- It turns a motor's output into the pull that closes a prosthetic index finger.
- Datum: the axis of its 6 mm shaft, y along it, -x toward the finger, z toward the back of the hand.
- Rod: 4 mm thick, y = -0.6 to 3.4, with a 6.4 mm eye on a 3 mm pin, 6.5 mm from the axis.
- A bearing flange stands at y = 5.4.
- The shaft ends at y = -2.5. It has a 2 mm cross hole at y = 0, at right angles to the line from the axis to the pin.
- Travel: the pin swings 180 degrees, from straight up past -x to straight down.
- A fixed lug must stop the crank 2 degrees beyond each end. Its underside is at z = 5.3, from x = 3.75 to 7, with corners of 1.5 mm radius.
- Loads: 2.46 N m from the shaft, 570 N from the rod.
- Greased and covered.
- One a hand, 100 a year.

A rod on one side of a crank would twist it, so this is a fork: two cheeks of 1.8 mm round a 4.2 mm slot, 7.8 mm wide in all, which leaves 0.1 mm to the bearing flange. The 3 mm pin is held on both sides, at 570 / (2 × 1.8 × 3) = 53 MPa.

I mill it from 42CrMo4 and ream shaft and pin bores in one set-up before the slot is cut, so both cheeks stay in line. The rod's eye clears the shaft by 6.5 - 3.2 - 3 = 0.3 mm, and the slot's floor by 0.7 mm.

One lug serves both stops. At one end the arm's straight flank meets it. At the other a tail does, 4 mm wide and reaching 9 mm from the axis.

A 2 mm cross pin, at right angles to the arm, ties hub and shaft. 2.46 N m puts 410 N on each of its two shear planes, well within a heavy spring pin.

The model, in OpenSCAD:

```openscad
/* Crank. A clevis. Its flank meets the fixed lug at one end of the travel, and its tail at the other.
Drawn with the shaft along z, which is the brief's y. The arm lies on -x, toward the finger, and the model's y then points to the palm. */

$fn = 96;
eps = 0.01;

INDEX_ROOT = [-103, -30, 0.5];
CORE_WIDTH = 5;
SIDE_PLAY = 0.1;
INDEX_BRIDGE_X = [8.5, 37];
SHAFT_D = 6;
HUB_D = 10;
CROSS_PIN = 2;
BUSH_RIM = 0.5;
MOUNT_WIDTH = 13;
WHEEL_Z = -7;
CRANK_X = 30;
INDEX_WHEEL_Y = 12.4;
CRANK_EYE = 6.8;
CRANK_REACH = 9.1;
CRANK_HOLE = 90;
CRANK_R = 6.5;
ROCKER_R = 5.8;
ROCKER_OPEN = 36;
CRANK_PAST = 36;
PIN_D = 3;
ROD_THICK = 4;
CLEVIS_Y = [-CORE_WIDTH / 2, INDEX_WHEEL_Y - MOUNT_WIDTH / 2 - BUSH_RIM - SIDE_PLAY];  // the crank's two ends along the shaft: it straddles the rod
ROD_Y = (CLEVIS_Y[0] + CLEVIS_Y[1] - ROD_THICK) / 2;
ROD_SLOT = [ROD_Y - SIDE_PLAY, ROD_Y + ROD_THICK + SIDE_PLAY];
CRANK_SLOT = -2.6;
CRANK_RANGE = [-120, 60];
OVERRUN = 2;
CRANK_STOP_LOW = 5.3;
CRANK_STOP_ROUND = 1.5;
TAIL_SIZE = [9, 4];
TAIL_ROUND = 0.8;

// The spin about y that points from a to b, from 0 to 360.
function toward(a, b) = (atan2(a[1] - b[1], b[0] - a[0]) + 360) % 360;

function pin_xz(radius, angle) = [-radius * cos(angle), -radius * sin(angle)];

CRANK_XZ = [CRANK_X, WHEEL_Z - INDEX_ROOT[2]];
CRANK_ANGLE = 180 - toward(CRANK_XZ, pin_xz(ROCKER_R, ROCKER_OPEN)) + CRANK_PAST;

// The rounded corner of the lug over the crank, which its tail meets.
crank_stop = [INDEX_BRIDGE_X[1] - CRANK_X - CRANK_STOP_ROUND, CRANK_STOP_LOW + CRANK_STOP_ROUND];

tail = 180 + atan2(crank_stop[1], crank_stop[0])
    - asin((TAIL_SIZE[1] / 2 + CRANK_STOP_ROUND) / norm(crank_stop))
    - CRANK_ANGLE - CRANK_RANGE[1] - OVERRUN;

// A cylinder along z.
module peg(d, start, end) {
    translate([0, 0, start]) cylinder(d = d, h = end - start);
}

module block(xs, ys, zs) {
    translate([xs[0], ys[0], zs[0]])
        cube([xs[1] - xs[0], ys[1] - ys[0], zs[1] - zs[0]]);
}

module arm() {
    intersection() {
        hull() {
            circle(d = HUB_D);
            translate([-CRANK_R, 0]) circle(d = CRANK_EYE);
        }
        circle(r = CRANK_REACH);
    }
}

module tail_outline() {
    rotate(180 - tail)
        translate([TAIL_SIZE[0] / 2, 0])
            offset(r = TAIL_ROUND)
                square([TAIL_SIZE[0] - 2 * TAIL_ROUND, TAIL_SIZE[1] - 2 * TAIL_ROUND], center = true);
}

module outline() {
    root_round = CRANK_STOP_ROUND + 0.1;
    difference() {
        // Fillets where the tail leaves the hub
        offset(r = -root_round) offset(delta = root_round) {
            arm();
            tail_outline();
        }
        translate([-CRANK_R, 0]) circle(d = PIN_D);
    }
}

module crank() {
    difference() {
        translate([0, 0, CLEVIS_Y[0]])
            linear_extrude(height = CLEVIS_Y[1] - CLEVIS_Y[0])
                outline();
        block([-HUB_D, CRANK_SLOT], [-HUB_D, HUB_D], ROD_SLOT);
        peg(SHAFT_D, CLEVIS_Y[0] - eps, CLEVIS_Y[1] + eps);
        rotate([0, 0, 180 - CRANK_HOLE]) rotate([0, 90, 0])
            peg(CROSS_PIN, -HUB_D, HUB_D);
    }
}

crank();
```
